Two tapering buttons, mirrored left and right, sit in the front shell of a toy's hand controller. Heights count from the top of the switch that each one presses; its plunger is 2.6 × 2 mm and travels 0.15 mm. The shell's inner face is 2.9 mm above it and the outer face 4.4 mm. The opening is 9.6 mm long and narrows from 5.9 to 3.1 mm. A thumb must find the button by touch, and the button is laid in from inside before the board. The factory needs 200,000 a year.

The switch lies 2.9 mm under the shell, too far for a plain flange to bridge without becoming a thick lump. I put the flange near the shell and let a 3 mm round foot reach down to the plunger.

The flange ends 2.65 mm above the switch. That leaves 0.25 mm under the shell, so the switch is not held down. It extends 0.9 mm beyond the button's sides, 0.7 mm of it behind the opening's edge, and keeps the button in.

The body has 0.2 mm of play all round and stands 1 mm proud of the shell, with a 0.5 mm bevel, so that the thumb finds it. Its outline is symmetrical about its length, so the same ABS moulding, turned by half a turn, serves the other side. The gate is on the hidden flange.

CAD program (CadQuery, mm):

```python
"""Wedge button."""

import math
import cadquery as cq

WALL = 1.5
DRAFT = 1.0
PAD_BOARD_Z = -6.9
KEY_HEIGHT = 2.5
KEY_FREE = 0.25


def slope(angle):
    return math.tan(math.radians(angle))


def angle(inset, height):
    return math.degrees(math.atan2(inset, height))


WEDGE = [(-4.6, -2.7), (4.6, -1.4), (4.6, 1.4), (-4.6, 2.7)]
BUTTON_BASE = PAD_BOARD_Z + KEY_HEIGHT
FLANGE_TOP = -WALL - KEY_FREE - BUTTON_BASE

boss = cq.Workplane(obj=cq.Solid.makeCone(1.5, 1.5 + 2 * slope(0.6), 2))

flange = (
    cq.Workplane("XY", origin=(0, 0, 1.6))
    .polyline(WEDGE)
    .close()
    .offset2D(0.9, "intersection")
    .extrude(FLANGE_TOP - 1.6, taper=DRAFT)
)

cap = (
    cq.Workplane("XY", origin=(0, 0, 2.5))
    .polyline(WEDGE)
    .close()
    .extrude(2.4, taper=angle(0.05, 2.4))
)

bevel = (
    cq.Workplane("XY", origin=(0, 0, 4.9))
    .polyline(WEDGE)
    .close()
    .offset2D(-0.05, "intersection")
    .extrude(0.5, taper=angle(0.45, 0.5))
)

result = boss.union(flange).union(cap.union(bevel))
```
